On a stacker's carriage, the outer wall of each fork needs support near the top of its shank. This part bridges the gap from that wall to an upright cheek plate. The cheek's outer face and the front face of the carriage plate meet in a square corner, which is the datum: the fork wall's inner face is 89.5 mm out from it, and the wall reaches 38 mm forward of the carriage plate and up to 170 mm above the floor. A mast rail slides past 46 mm forward of the plate. The fork's load brings 2.3 kN m into the wall, which the fork's top plate, 84 mm above the floor, helps to resist. The shop makes 600 a year.

A plain block fills the corner: 20 mm S355 plate, laser-cut to 89.5 × 38 mm. It is welded to the cheek, the fork wall and the carriage plate, so it works as a stiffener along three edges and not as a free beam.

Its front lies flush with the fork wall, which uses all the wall's depth and still leaves 8 mm to the passing rail. It sits high on the shank, centred 156 mm above the floor, for the longest lever to the fork's top plate.

If those two alone held the moment, each would take 2.3 kN m / 0.072 m = 32 kN. Over 20 × 38 mm that is 42 MPa of average shear, and the weld to the carriage plate lowers it.

The model, in FreeCAD:

```python
"""Heel brace."""

import FreeCAD as App
import Part
from FreeCAD import Vector

FORK_X = 190
ANCHOR_T = 20
FORK_W = 195
FORK_SIDE_T = 20
CARRIAGE_Y = (400, 425)
SHANK_Y = (362, 435)
CHEEK_X = (158, 178)


def span(pair):
    return pair[1] - pair[0]


def block(x, y, z):
    return Part.makeBox(span(x), span(y), span(z), Vector(x[0], y[0], z[0]))


FORK_INSIDE = FORK_W / 2 - FORK_SIDE_T


def make_heel_brace():
    """Ties a fork's outer shank to the cheek."""
    return block((0, FORK_X + FORK_INSIDE - CHEEK_X[1]), (SHANK_Y[0] - CARRIAGE_Y[0], 0), (-ANCHOR_T / 2, ANCHOR_T / 2))


result = make_heel_brace()
Part.show(result)
```
